Design the crank that rocks a fan's head from side to side. It turns at about 6 rpm in a fixed upright boss. Heights are from the boss's lower end.

The boss is 40.5 mm tall. Its bore tapers from 9.93 mm at the bottom to 9.09 mm at the top. On top of the boss runs a gear, 4 mm thick, that drives the crank through a hole of 8.8 mm diameter with flats 6.2 mm apart. Below the boss a flat link, 1.5 mm thick with a 6.2 mm hole, lies between −7.0 and −5.5 mm, and must be carried round a 15 mm radius. Gear and link both have to stay on, each under a 9 mm washer, and the crank needs a little end float.

The link normally pulls and pushes with about 20 N; allow 100 N if the head is blocked. The boss is nylon. Make it for 200,000 fans a year, one in each.

The shaft follows the tapered bore: 9.75 mm at the arm, about 0.2 mm less than the boss all the way up. That taper is also the draft it needs as a moulding. Acetal runs well in nylon, so that is the material.

At the top, two flats 6 mm apart take the gear's drive over its full 4 mm. At the bottom, an arm 3 mm thick and 13 mm wide reaches out to a 6 mm pin at 15 mm radius. The pin stands on a 9 mm shoulder, which keeps the link clear of the arm. Its end and the shaft's top both have pilot holes for the screws that hold the washers. The arm's face sits 0.8 mm below the boss, and that is the end float.

The shaft is cored to 5.4 mm from below for an even wall. With 100 N acting 6 mm below the boss, it bends at about 8 MPa. The arm is weaker: 100 N along it, 4 mm below its middle, bends its 13 × 3 mm section at about 20 MPa.

CAD program (CadQuery, mm):

```python
"""Crank, upright, its shaft on the Z axis. The boss's lower end is at Z = -52.5."""

from math import radians, tan
import cadquery as cq

DRAFT = 0.6
PILOT = 2.4  # for 2.9 tapping screws
GEAR_Z = -12
GEAR_FACE = 4
CRANK_Z = -53.3
CRANK_R = 15
LINK_T = 1.5
LINK_Z = -59.5
LINK_HOLE = 6.2


def pin(d, start, end):
    """A round pin, d across at start, that narrows toward end by the draft."""
    way = cq.Vector(end) - cq.Vector(start)
    tip = d / 2 - way.Length * tan(radians(DRAFT))
    return cq.Workplane(obj=cq.Solid.makeCone(d / 2, tip, way.Length, cq.Vector(start), way))


def pilot(start, end):
    return pin(PILOT, start, end)


# The crank's end with two flats, by which its gear drives it.
flats = (
    cq.Workplane("XY", origin=(0, 0, GEAR_Z))
    .circle(8.6 / 2)
    .extrude(GEAR_FACE)
    .intersect(
        cq.Workplane("XY", origin=(0, 0, GEAR_Z))
        .box(18, 6, GEAR_FACE, centered=(True, True, False))
    )
)

under = CRANK_Z - 3
crank = (
    cq.Workplane("XY", origin=(CRANK_R / 2 - 0.75, 0, under))
    .slot2D(CRANK_R - 1.5 + 13, 13)
    .extrude(3)
    .union(pin(9.75, (0, 0, CRANK_Z), (0, 0, GEAR_Z)))
    .union(flats)
)
for d, z in ((9, LINK_Z + LINK_T + 0.25), (LINK_HOLE - 0.2, LINK_Z)):
    crank = crank.union(
        cq.Workplane("XY", origin=(CRANK_R, 0, z)).circle(d / 2).extrude(under - z)
    )
crank = (
    crank.cut(pin(5.4, (0, 0, under), (0, 0, GEAR_Z - 7)))
    .cut(pilot((0, 0, 0), (0, 0, GEAR_Z - 7)))
    .cut(pilot((CRANK_R, 0, LINK_Z), (CRANK_R, 0, CRANK_Z)))
)

result = crank
```
